We need the beam that ties the two side plates of a benchtop robot's base together and holds up its work plate. Measure from the beam's middle and its top face, which lies against the underside of a 1.5 mm deck sheet.

Each end sits in a pocket of a side plate. The pockets' end walls must come out 404 mm apart, and the beam sets that distance. A pocket is 34 wide with 4.5 mm corner radii, and its floor is 16 below the deck sheet. Two M4 threads in the floor lie 195 from the middle, 6.5 either side of the centreline. Nothing may stand above the top face.

The work plate is held by M5 screws at ±70 and located by 4 mm dowels at ±82, all on the centreline. Worst case, one beam carries 150 N, shared by the two M5 points. Sag should stay under 0.1 mm. There are three alike in each robot, 900 a year.

The beam has to space, tie and carry, so its length matters most. It is sawn from bright 25 x 16 flat bar and only its ends are milled, to 404 mm; the other faces stay as drawn. The 16 mm fills the pocket's depth, and 25 is the flat width left between its corner radii (34 − 2 x 4.5).

With 75 N at each M5 point and 390 mm between the end screws, mild steel sags 0.09 mm. Aluminium of this section would sag three times as much.

At each end two M4 cap screws sit in counterbores 4.5 deep, so their 4 mm heads stay below the deck sheet. The M5 holes are tapped right through. The dowel holes are reamed 0.02 over size, so that the work plate can be lifted off and put back in place. All three beams get the same holes, so there is one piece to stock. Zinc plating keeps off rust. The dowel holes are reamed after it, since 0.008 mm of zinc on their walls would take 0.016 of the 0.02.

The part in CadQuery (millimetres):

```python
"""Cross beam."""

import cadquery as cq

LEAD_IN = 0.3
CLEARANCE = {2.5: 2.9, 3: 3.4, 4: 4.5, 5: 5.5, 6: 6.6}  # ISO 273, medium
COUNTERBORE = {3: 6.2, 4: 8, 5: 9.5, 6: 11}
DOWEL_D, DOWEL_FIT = 4, 0.02  # ISO 2338; its hole is so much under or over
BASE_W = 410
SIDE_T = 15
PLATE_SCREW_X = 70
PLATE_DOWEL_X = 82
BEAM_W, BEAM_H, BEAM_SCREW_X, BEAM_SCREW_Y = 25, 16, 195, 6.5
NOTCH_DEEP = 12
BEAM_L = BASE_W - 2 * (SIDE_T - NOTCH_DEEP)  # the milled ends meet the pockets' end walls, and so hold the side plates' outer faces BASE_W apart

dowel_hole = DOWEL_D + DOWEL_FIT

result = (
    cq.Workplane("XY", origin=(0, 0, -BEAM_H))
    .box(BEAM_L, BEAM_W, BEAM_H, centered=(True, True, False))
    # counterbored M4 screws into the side plates
    .faces(">Z").workplane(origin=(0, 0, 0))
    .rarray(2 * BEAM_SCREW_X, 2 * BEAM_SCREW_Y, 2, 2)
    .cboreHole(CLEARANCE[4], COUNTERBORE[4], 4.5)
    # M5 threads for the plate's screws
    .faces(">Z").workplane(origin=(0, 0, 0))
    .pushPoints([(-PLATE_SCREW_X, 0), (PLATE_SCREW_X, 0)])
    .hole(5)
    # reamed dowel holes with a lead-in
    .faces(">Z").workplane(origin=(0, 0, 0))
    .pushPoints([(-PLATE_DOWEL_X, 0), (PLATE_DOWEL_X, 0)])
    .cskHole(dowel_hole, dowel_hole + 2 * LEAD_IN, 90)
)
```
